This part carries the glass frame of our vacuum lifter on an upright kingpin, so that the frame can swing 90 degrees each way. Datum: the kingpin's axis, with the glass ahead.

- Two flanged bushes, 39 mm outside and 24 mm long in their seat, enter from above and below. The frame's lugs leave 51 mm between the flanges.
- A 20 mm lock pin passes 60 mm behind the axis, with up to 26 kN on it.
- Behind, the part joins two upright plates 56 mm apart inside, whose front edges are 93 mm back. A cross hub starts 160 mm back.
- The swinging frame leaves 90 mm free to the front and sides.
- Where the plates start, the weight of pane and frame gives 2.1 kN m in the upright plane.
- A switch goes underneath and an inclinometer on top, both 118 mm back, on M5 screws 16 and 36 mm apart fore and aft.

120 a year; our laser stops at 25 mm.

Two bushes of 24 mm need at least 48 mm of height, and the lugs leave 51. So the knuckle is one piece of 50 mm S355 plate, flame cut because the laser cannot reach that thickness.

Round the kingpin it has a 40 mm radius, which leaves 20.5 mm of steel outside the 39 mm seat. It keeps its 80 mm width past the lock pin and then narrows to 54 mm, to go between the two plates. A flame-cut edge is true only to about 1 mm, so a tail of the full 56 mm might not go in, and with both edges proud one of 55 mm could still jam; 54 mm leaves 1 mm on each side. The welds bridge the gap, and their legs are longer by as much. The tail ends 145 mm back, short of the hub, and gives 52 mm of weld length along each plate.

At the plates' front edge, 2.1 kN m on 54 x 50 mm gives 93 MPa. The lock hole is 20.25 mm, so the pin goes in by hand, and 26 kN presses it with only 26 MPa. Both large holes are machined after welding, so that they stay true to the finished head. In the same setting both faces round the kingpin seat are milled to 50 mm at most, since rolled plate may be up to 1.7 mm over and the flanges leave only 51 mm. The sensors get blind M5 threads, 10 mm deep, in the tail.

The model, in OpenSCAD:

```openscad
// Swing knuckle.

$fn = 96;

FORK_X = 28;
TAIL_PLAY = 1;  // on each side between the plates, since the tail's edges are flame cut
KNUCKLE_T = 50;
KNUCKLE_R = 40;
KNUCKLE_TAIL = 145;
BRACKET_EDGE = 93;
SWING_INDEX = 60;
SWING_PIN = 20;
SWING_HOLE = 20.25;
// under and on the knuckle's tail
HEAD_GEAR = [0, -118];
SWITCH_FEET = [0, 8];
INCLINOMETER_FEET = [0, 18];
KINGPIN_BUSH = 39;
M5_PITCH = 0.8;
eps = 0.01;

module pair(centre, offset) {
    for (s = [-1, 1])
        translate(centre + s * offset) children();
}

module hole(d) {
    translate([0, 0, -eps]) cylinder(d = d, h = KNUCKLE_T + 2 * eps);
}

// A blind tapped hole, with the tapping drill's run-out and point.
module tapped(m, pitch, depth) {
    core = (m - pitch) / 2;
    end = depth + 3 * pitch;
    rotate_extrude()
        polygon([
            [0, -eps], [m / 2, -eps], [m / 2, depth],
            [core, depth], [core, end], [0, end + core * tan(31)]
        ]);
}

module outline() {
    half = [
        [FORK_X - TAIL_PLAY, -KNUCKLE_TAIL],
        [FORK_X - TAIL_PLAY, 2 - BRACKET_EDGE],
        [KNUCKLE_R, -SWING_INDEX - SWING_PIN / 2],
        [KNUCKLE_R, 0]
    ];
    circle(KNUCKLE_R);
    polygon(concat(half, [for (i = [len(half) - 1 : -1 : 0]) [-half[i][0], half[i][1]]]));
}

module swing_knuckle() {
    difference() {
        linear_extrude(KNUCKLE_T) outline();
        hole(KINGPIN_BUSH);
        translate([0, -SWING_INDEX]) hole(SWING_HOLE);
        pair(HEAD_GEAR, SWITCH_FEET)
            tapped(5, M5_PITCH, 10);
        pair(HEAD_GEAR, INCLINOMETER_FEET)
            translate([0, 0, KNUCKLE_T]) mirror([0, 0, 1]) tapped(5, M5_PITCH, 10);
    }
}

swing_knuckle();
```
